A pump's connecting rod is split at the crankpin so that it can be fitted round a one-piece crankshaft. This part is the removable half.

What it has to meet, from the crankpin's centre (mm):
- Crankpin 27.95 across, between cheeks 18 apart
- The rod's joint face lies on the pin's centre plane and has two M5 threads 37 apart
- Beside that face the rod has two steps, 2.5 deep; their flanks are 44.97 apart, and the middle between them is 0.5 off the pin's centre
- Screws M5 x 25 with 1 thick washers, 10 across; they need at least 10 of thread in the rod
- The pumping force never reaches this half; it takes only the light pull of the suction stroke
- Oil arrives by splash and must get to the pin
- It must go back the same way round after service
- 18,000 a year

Since the cap only pulls, it can be light: die-cast A380, with 4 mm of metal over the crown. It is bored to 28 mm while screwed to its own rod, so the halves make one round hole and stay together.

Two lips, 2 mm high, close over the rod's steps. They are 45 mm apart, which gives 0.03 mm of play, and each flank is held to ±0.006 mm so that every cap goes on. The lips lie 22 and 23 mm from the centre. Turned round, the cap would be 1 mm out and wouldn't seat, so a mechanic can't get it wrong. The steps are deeper than the lips, so the joint faces meet first.

The screw seats are 13.5 mm from the joint. With the washer, that leaves 25 - 13.5 - 1 = 10.5 mm of thread in the rod. They are spot-faced 12 mm across for the washers.

A 5.5 mm hole through the crown lets splashed oil onto the pin, where the bearing is unloaded.

The part in FreeCAD (millimetres):

```python
"""Rod cap."""

from math import radians, tan
import FreeCAD as App
import Part
from FreeCAD import Vector

SIDES = (-1, 1)
STOCK = 0.5  # on the machined faces of die castings
DRAFT = 1.5
CRANKPIN_D = 28
BIG_END_R = 19
ROD_W = 17.6
CAP_SCREW_AT, LUG_R, LUG_H, CAP_SEAT, CAP_HOLE_D, CAP_SPOT_D = 18.5, 6, 14, 13.5, 5.5, 12
REGISTERS = (-22, 23)
REGISTER_H = 2
CAP_OIL_D = 5.5

X = Vector(1, 0, 0)


def slope(angle):
    return tan(radians(angle))


def lug_outline(x, r):
    bottom = Vector(x, 0, -r - 0.5)
    right_bottom = Vector(x, CAP_SCREW_AT, -r)
    right_top = Vector(x, CAP_SCREW_AT, r)
    top = Vector(x, 0, r + 0.5)
    left_top = Vector(x, -CAP_SCREW_AT, r)
    left_bottom = Vector(x, -CAP_SCREW_AT, -r)
    return Part.Wire([
        Part.LineSegment(bottom, right_bottom).toShape(),
        Part.Arc(right_bottom, Vector(x, CAP_SCREW_AT + r, 0), right_top).toShape(),
        Part.LineSegment(right_top, top).toShape(),
        Part.LineSegment(top, left_top).toShape(),
        Part.Arc(left_top, Vector(x, -CAP_SCREW_AT - r, 0), left_bottom).toShape(),
        Part.LineSegment(left_bottom, bottom).toShape(),
    ])


def drafted_lugs(height, draft):
    """The lug outline drawn out along x from the cast joint face, narrowing by the draft."""
    base = lug_outline(-STOCK, LUG_R)
    end = lug_outline(-STOCK + height, LUG_R - abs(height) * slope(draft))
    return Part.makeLoft([base, end], True)


def lugs():
    """The cap's two screw lugs, from the joint face along x."""
    peak = LUG_H + BIG_END_R / 2 * slope(DRAFT)
    edge = LUG_H - 1.5 * BIG_END_R * slope(DRAFT)
    outline = Part.makePolygon([
        Vector(-2 * STOCK, -2 * BIG_END_R, -ROD_W),
        Vector(edge, -2 * BIG_END_R, -ROD_W),
        Vector(peak, 0, -ROD_W),
        Vector(edge, 2 * BIG_END_R, -ROD_W),
        Vector(-2 * STOCK, 2 * BIG_END_R, -ROD_W),
        Vector(-2 * STOCK, -2 * BIG_END_R, -ROD_W),
    ])
    envelope = Part.Face(outline).extrude(Vector(0, 0, 2 * ROD_W))
    return drafted_lugs(LUG_H + STOCK, DRAFT).common(envelope)


side_h = BIG_END_R + 1
side_y = -1.5 * BIG_END_R
end_z = ROD_W / 2 - side_h * slope(1.2)
drafted_sides = Part.Face(Part.makePolygon([
    Vector(-STOCK, side_y, -ROD_W / 2),
    Vector(side_h - STOCK, side_y, -end_z),
    Vector(side_h - STOCK, side_y, end_z),
    Vector(-STOCK, side_y, ROD_W / 2),
    Vector(-STOCK, side_y, -ROD_W / 2),
])).extrude(Vector(0, 3 * BIG_END_R, 0))

cap = Part.makeCylinder(BIG_END_R, 2 * ROD_W, Vector(-1, 0, -ROD_W)).common(drafted_sides)
cap = cap.fuse(lugs()).removeSplitter()
cap = cap.fuse(drafted_lugs(STOCK - REGISTER_H, 3)).removeSplitter()  # lips

# joint face, between the lips
cap = cap.cut(Part.makeBox(
    2 * REGISTER_H, REGISTERS[1] - REGISTERS[0], 2 * ROD_W,
    Vector(-2 * REGISTER_H, -REGISTERS[1], -ROD_W),
))
cap = cap.cut(Part.makeCylinder(CRANKPIN_D / 2, 2 * ROD_W, Vector(0, 0, -ROD_W)))
cap = cap.cut(Part.makeCylinder(CAP_OIL_D / 2, BIG_END_R, Vector(0, 0, 0), X))

for s in SIDES:
    screw = Part.makeCylinder(
        CAP_HOLE_D / 2, 2 * LUG_H, Vector(CAP_SEAT - LUG_H, s * CAP_SCREW_AT, 0), X
    )
    spot = Part.makeCylinder(CAP_SPOT_D / 2, 5, Vector(CAP_SEAT, s * CAP_SCREW_AT, 0), X)
    cap = cap.cut(screw).cut(spot)

result = cap.removeSplitter()
Part.show(result)
```
